Between a mower's sealed housing and the cutting motor that rises and falls below it, a flexible closure must keep out water and clippings over 40 mm of travel. Its upper neighbour is a fixed round collar, 84 mm in diameter and 9 mm high; its lower one is a 1 mm gap between two flat faces that are screwed together, from radius 24.5 to 31 mm, and that gap moves from 27 to 67 mm below the collar's top. Inside the closure a fixed sleeve, 65 to 72 mm in diameter, ends 26 mm below the collar's top. The cutter sinks by its own weight, about 8 N, so the closure may hold back only a small part of it; 20,000 a year, outdoors.

Weather and constant damp suit EPDM, pressed round a mandrel from which the rubber is stripped. I mould it at mid-travel, 47 mm high, so it is stretched or folded by only 20 mm either way.

Four outward folds lie between radii of about 43 and 52 mm, with walls 0.8 mm thick. Their eight legs are 9.8 mm long, 79 mm in all. At the lowest cut they span 52 mm, so they never pull straight. At the highest they have 12 mm, against 8 x 0.8 = 6.4 mm of rubber. I estimate that the lowest position holds back 2.3 N of the cutter's 8, which is to be tested.

The top is a plain cuff, 0.1 mm tight in radius on the collar, with room for a tie. The bottom turns in as a flat lip 1.2 mm thick, which the 1 mm gap squeezes into a seal. Outside the gap the lip keeps its 1.2 mm, but at the highest cut the fixed sleeve ends only 1 mm above the face on which it lies, and so would run 0.2 mm into the rubber. A lip thinned there to the folds' 0.8 mm would clear it by only 0.2 mm. I therefore ask the sleeve's designer to make it 1 mm shorter, so that it ends 25 mm below the collar's top; that leaves 0.8 mm of air over the lip.

The model, in CadQuery:

```python
"""Bellows, at mid-travel. EPDM of 50 Shore A with folds 0.8 thick: at the lowest cut it holds back an estimated 2.3 N of the cutter's 8.
z counts up from the ground; the collar's top is at 111.5."""

import cadquery as cq

WALL = 2.5  # of the shield under the lip, not of the bellows
TUB_WALL = 3.5
FLOOR_Z = 108
CUT_HEIGHT = 40
GUIDE_Z = FLOOR_Z + TUB_WALL
SHIELD_Z = 22
LIP_R, LIP_T = 24.5, 1  # the bellows' lower lip, squeezed between cup and shield
CUP_Z = SHIELD_Z + WALL + LIP_T
CUFF_R = 42


def turned(points):
    """A solid of revolution about z from its section (radius, z)."""
    return cq.Workplane("XZ").polyline(points).close().revolve(360, (0, 0, 0), (0, 1, 0))


def bellows_line():
    """The middle of the bellows' wall, from the rim of its lower lip to its cuff."""
    low, high, r = CUT_HEIGHT + CUP_Z - LIP_T, GUIDE_Z, CUFF_R + 0.6
    folds = [(r + 9 * (k % 2), low + 4 + (high - low - 15) * k / 8) for k in range(9)]
    return [(r, low), *folds, (r, high - 9.5), (r, high)]


line = bellows_line()
(rim, low), hole = line[0], 0.98 * LIP_R
inside, outside = [0.7, 0.7, *[1] * 7, 0.7, 0.7, 0.7], [0.7, 1.3, *[1] * 7, 1.3, 0.7, 0.7]
bellows = turned(
    [(r - t, z) for (r, z), t in zip(line, inside)] + [(r + t, z) for (r, z), t in zip(line, outside)][::-1]
).union(turned([(hole, low), (rim, low), (rim, low + 1.2 * LIP_T), (hole, low + 1.2 * LIP_T)]))

result = bellows
```
